- Ties two corner posts of a cabinet frame together, at floor or table level.
- The posts' facing sides are 620 mm apart; measure along the axis from one of them.
- An anchor at each end draws the joint tight. Its 6.6 mm pin lies on the axis and reaches 30 mm in. An M5 set screw must press on the pin from one side, 20 mm from the end.
- Floor, table, casters and door stops are held by M6 hammer nuts for an 8 mm slot, on any side. Outside faces must be flush with 40 x 40 mm posts.
- Load: at table level, up to 430 N at mid-span.
- Eight per cabinet, so 320 a year; indoors and dry.

Flush faces and slots on every side lead to the same kind of section as the posts: 40 x 40 profile in 6063-T6, sawn square to 620 mm and anodised. The sawn ends seat the joint, so they matter more than anything else here.

The pin slides into the profile's 6.8 mm bore without drilling. For the set screw I tap M5 through the floor of one slot, 20 mm from each end. There are 4.6 mm of metal between slot floor and bore for the thread, and the screw stays sunk in the slot.

With 430 N at mid-span the moment is 430 x 620 / 4 = 67 N m. The section modulus is about 5,200 mm³, which gives 13 MPa. As a simple beam the rail sags about 0.3 mm, and the table lying on it takes part of that.

CAD program (CadQuery, mm):

```python
"""Rail."""

import cadquery as cq

CABINET = 700  # square in plan
PROFILE = 40  # 40 x 40, slot 8
SLOT_MOUTH, SLOT_LIP, SLOT_ROOM, SLOT_FLOOR, PROFILE_BORE = 8.2, 3, 20, 12, 6.8
BAY = CABINET - 2 * PROFILE
SLOT = PROFILE / 2  # a slot's distance from the edge
ANCHOR_SCREW_AT = 20

length = BAY

lip, floor = SLOT - SLOT_LIP, SLOT - SLOT_FLOOR
half = [(SLOT_MOUTH / 2, SLOT), (SLOT_MOUTH / 2, lip), (SLOT_ROOM / 2, lip), (SLOT_ROOM / 2, lip - 4.2), (floor - 2.8, floor)]
slot = cq.Workplane("XY").polyline(half[::-1] + [(-u, v) for u, v in half]).close().extrude(length)

# corner voids
voids = cq.Workplane("XY").rarray(30, 30, 2, 2).rect(5.6, 5.6).extrude(length).edges("|Z").fillet(1)

bore = cq.Workplane("XY").circle(PROFILE_BORE / 2).extrude(length)

anchor_holes = (
    cq.Workplane("XZ")
    .pushPoints([(0, ANCHOR_SCREW_AT), (0, length - ANCHOR_SCREW_AT)])
    .circle(5 / 2)
    .extrude(SLOT - SLOT_FLOOR)
)

rail = cq.Workplane("XY").rect(PROFILE, PROFILE).extrude(length).edges("|Z").fillet(1.5)
for angle in (0, 90, 180, 270):
    rail = rail.cut(slot.rotate((0, 0, 0), (0, 0, 1), angle))

result = rail.cut(voids).cut(bore).cut(anchor_holes)
```
